A spray drone keeps its control boards in small metal boxes, and this part keeps water out between box and lid. Measured from the box's centre, the rim is 100 × 150 mm outside with 6 mm corner radii and a wall 3 mm thick. In each corner the wall widens to a block that reaches 11 mm in from both sides. Posts of 6 mm diameter stand on these blocks at ±44 and ±69 mm and rise 2 mm above the rim. The flat lid is screwed down onto them, so the gap to fill is 2 mm. Sockets under the lid need the middle free, out to 36 mm across and 51 mm along. The box sees rain, spray and about 65 °C inside, and the lid comes off for service. We need 120 a year.

The gap is fixed at 2 mm by the posts, so the seal has to be soft enough to close with four small screws. I use closed-cell silicone foam, which doesn't soak up water, 3 mm thick. It still springs back after long use at 65 °C, where polyethylene foam would stay partly flat and leak once the lid has been off. The lid squeezes it by a third, and the posts prevent more.

The frame is 5 mm wide: 3 mm lies on the wall and 2 mm hangs inside, which allows for a gasket laid slightly off. In the corners it widens with the blocks and has 6 mm holes that fit round the posts. At least 3 mm of foam remains around each hole. Toward the inside of the box it is 4 mm, of which 2 mm lies on the block and is squeezed, so water that creeps down a lid screw is still outside the seal, though that seal is narrower than the 3 mm along the walls.

It is cut by laser from sheet in one piece. Neoprene foam must not take its place there, as it gives off hydrogen chloride when it burns. Laser cutting needs no tool at 120 a year and leaves no joint in the frame to leak.

The part in build123d (millimetres):

```python
"""Case gasket. A frame of closed-cell foam that also rings each screw."""

import math
from build123d import *

def grid(xs, ys):
    return [(x, y) for x in xs for y in ys]


def both(v):
    return -v, v


CASE_SIZE = (100, 150, 26)
CASE_WALL = 3
LID_POST = 6
GASKET_T = 3
CASE_POSTS = grid(both(44), both(69))
HIGH = (Align.CENTER, Align.CENTER, Align.MAX)


def level(z):
    return Plane.XY.offset(z)


def holes(face, points, d, depth):
    """Plain holes that go into a face."""
    with Locations(face), Locations(*points):
        Cylinder(d / 2, depth, align=HIGH, mode=Mode.SUBTRACT)


def corners(sketch, *points):
    """The sketch's vertices nearest to these points."""
    return [min(sketch.vertices(), key=lambda v: math.dist((v.X, v.Y), p)) for p in points]


def flat_plate(size, radius, thickness, *pierced):
    """A rectangle with round corners and (points, diameter) holes."""
    with BuildPart() as plate:
        with BuildSketch():
            RectangleRounded(*size, radius)
        extrude(amount=thickness)
        for points, d in pierced:
            holes(level(thickness), points, d, thickness)
    return plate.part


def case_room(z, wall):
    """The outline inside a case's walls and corner blocks."""
    x, y, corner = CASE_SIZE[0] / 2, CASE_SIZE[1] / 2, wall + 8
    with BuildSketch(level(z)) as room:
        Rectangle(2 * (x - wall), 2 * (y - wall))
        with Locations(*grid(both(x), both(y))):
            RectangleRounded(2 * corner, 2 * corner, 4, mode=Mode.SUBTRACT)
        fillet(corners(room, *grid(both(x - wall), both(y - corner)), *grid(both(x - corner), both(y - wall))), 3.5)
    return room.sketch


with BuildPart() as gasket:
    add(flat_plate(CASE_SIZE[:2], 6, GASKET_T, (CASE_POSTS, LID_POST)))
    extrude(case_room(0, CASE_WALL + 2), GASKET_T, mode=Mode.SUBTRACT)

result = gasket.part
```
